A small drone's forward camera needs a clear window that keeps fingers and furniture off the lens. Take the centre of the lens front as datum: the lens sits in a 12 x 11 mm bezel with 2 mm corners, and the chin's flat front wall stands 2.8 mm behind it. That wall has two notches, 2.5 mm wide, 12.1 mm to either side, with floors 1.0 mm above the datum; the body's underside lies 2.1 mm above the datum and, from 6.6 mm behind the lens, rises forward by 0.26 mm per mm. Two upright posts, 3.7 mm thick, stand 8.3 mm behind and 12.6 mm to either side, cheeks flank the chin 12.2 mm out up to lens height, and we need 50,000 a year.

The window must be clear, survive knocks and leave the picture undistorted. I mould it in polycarbonate as the front half of a round bowl, 12.5 mm in outer radius with an even 1.05 mm wall. An even wall bends the view little, and a bowl has no corner in front of the lens. Its centre lies 4.2 mm above and 2.6 mm behind the lens, which leaves about 8 mm of air ahead of the lens and clears the bezel's corners.

Two ears run back through the notches and end in eyes with 3.85 mm holes that slip over the posts. At 1.05 mm thick they are trapped between the notch floors and the body's level underside over the eyes, which lies 1.1 mm higher, so the canopy needs no screws of its own. The rim follows the body's underside 0.1 mm below it. The back edges lean 3° so that the mould shuts there without rubbing. A plain bowl's outside overhangs each ear by about 0.15 mm, and the leaning back edge overhangs it by 0.05 mm, which catches the upper half of the mould as it draws. So I fill the corner above each ear up to the rim, out to 12.5 mm from the middle and back to 2.7 mm behind the lens, with 1° of draft. The gate goes on an ear, which keeps flow marks away from the view.

The model, in CadQuery:

```python
"""Canopy, placed as in the drone: the nose points to -y, z is up, and the centre of the lens front is at (0, -76.6, 17.2)."""

import math
import cadquery as cq

WALL = 1.0
DRAFT = 1.0  # degrees
SLOPE = math.tan(math.radians(DRAFT))
SHUT_OFF = 3.0  # degrees, on the edges of steps and notches, where the halves of a mould shut on each other
SHUT_SLOPE = math.tan(math.radians(SHUT_OFF))
LARGE = dict(d=1.7, length=6, pilot=1.22, clear=1.9, well=3.6, boss=3.6)  # thread-forming screw of the body
KEEL = 19.3  # underside of the fuselage
JAW = [(-95, 25.8), (-70, KEEL)]  # the underside rises to the nose
BELLY_SCREWS = [(12.6, -68.3), (11.5, 21)]
DOME_Y, DOME_Z, DOME_R = -74, 21.4, 12.5
FLOOR = KEEL + WALL


def polar(r, angle, about=(0, 0)):
    return about[0] + r * math.cos(math.radians(angle)), about[1] + r * math.sin(math.radians(angle))


def across(points, half=150):
    """A side profile, taken right across the piece."""
    return cq.Workplane("YZ").polyline(points).close().extrude(half, both=True)


def above(line, lift=0):
    return [*((u, z + lift) for u, z in line), (line[-1][0], 80), (line[0][0], 80)]


BELLY_RIM = [(-120, JAW[0][1]), *JAW, (100, KEEL)]
CANOPY_EAR, EAR_NECK = KEEL - 1.1, (12.1, 2.1)


def dome(inset):
    """A bowl: a sphere's underside, with a drafted rim."""
    r, edge = DOME_R - inset, -2 * DRAFT
    rim = polar(r, edge, (0, DOME_Z))
    return (
        cq.Workplane("YZ", origin=(0, DOME_Y, 0))
        .moveTo(0, DOME_Z - r)
        .threePointArc(polar(r, -45, (0, DOME_Z)), rim)
        .lineTo(rim[0] + 10 * SLOPE, rim[1] + 5)
        .lineTo(0, rim[1] + 5)
        .close()
        .revolve(360, (0, 0, 0), (0, 1, 0))
    )


DOME_BACK = [(DOME_Y - FLOOR * SHUT_SLOPE, 0), (-50, 0), (-50, 30), (DOME_Y + (30 - FLOOR) * SHUT_SLOPE, 30)]


def make_canopy():
    part = dome(0).cut(across(DOME_BACK))
    ear_top, fill_top = KEEL - 0.05, DOME_Z - 0.5
    lean = (fill_top - ear_top) * SLOPE
    for s in (1, -1):  # fill the corner above each ear, leaning in and forward so that both halves of the mould draw
        fill = (
            cq.Workplane("XY", origin=(s * (DOME_R - 0.75), DOME_Y - 0.95, ear_top))
            .rect(1.5, 2.1)
            .workplane(offset=fill_top - ear_top)
            .center(-s * lean, -lean)
            .rect(1.5, 2.1)
            .loft(ruled=True)
        )
        part = part.union(fill)
    part = part.cut(dome(1.05)).cut(across(above(BELLY_RIM, -0.1)))

    x, y = BELLY_SCREWS[0]
    spots = [(x, y), (-x, y)]
    thick = ear_top - CANOPY_EAR
    ears = cq.Workplane("XY", origin=(0, 0, CANOPY_EAR))
    necks = (
        ears.pushPoints([(s * EAR_NECK[0], (DOME_Y + y) / 2 - 2) for s in (1, -1)])
        .rect(EAR_NECK[1], y - DOME_Y)
        .extrude(thick)
    )
    posts = ears.pushPoints(spots).circle(5.9 / 2).extrude(thick)
    holes = (
        cq.Workplane("XY", origin=(0, 0, CANOPY_EAR - 1))
        .pushPoints(spots)
        .circle((LARGE["boss"] + 0.25) / 2)
        .extrude(KEEL - CANOPY_EAR + 1)
    )
    return part.union(necks).union(posts).cut(holes)


result = make_canopy()
```
